An upright worm shaft in a greased gear case is pushed upward whenever the machine travels one way. I need something that carries this thrust from the worm wheel's hub to the top bearing.

Measure from the hub's upper end face. The hub is 18 mm across and fixed to the shaft. The bearing's bronze flange, also 18 mm across with a 10 mm bore, faces it at 25 mm. The shaft between them is plain, 9.96 mm in diameter. Thrust is about 52 N at 110 rpm, and the shaft should keep 0.1 to 0.3 mm of end play here. It has to drop over the shaft during assembly, before the cover with the top bearing goes on. One per machine, 300 a year.

A loose tube over the shaft does this without threads or clips. I make it 24.8 mm long, which leaves 0.2 mm of end play in the 25 mm gap.

The bore is 10.2 mm, so it drops over the 9.96 mm shaft by hand. The outside is 14 mm, well within the hub and the flange. After the edge chamfers its end is a ring from 10.8 to 13 mm, about 41 mm². 52 N on that is 1.3 MPa, which suits greased steel on bronze at this speed.

Free-cutting steel is right for a short turned and drilled piece, and the bronze flange, not the sleeve, is the softer partner. Both ends are alike, so it can't be fitted the wrong way round.

CAD program (CadQuery, mm):

```python
"""Thrust sleeve."""

import cadquery as cq

LEAD_IN = 0.5
SHAFT_D = 10
BUSH_D = 14
SLEEVE_L = 24.8

sleeve = (
    cq.Workplane("XY")
    .circle(BUSH_D / 2)
    .circle((SHAFT_D + 0.2) / 2)
    .extrude(SLEEVE_L)
)

# its outer edges and its bore chamfered
sleeve = sleeve.faces("|Z").edges(cq.selectors.RadiusNthSelector(-1)).chamfer(LEAD_IN)
sleeve = sleeve.faces("|Z").edges(cq.selectors.RadiusNthSelector(0)).chamfer(0.3)

result = sleeve
```
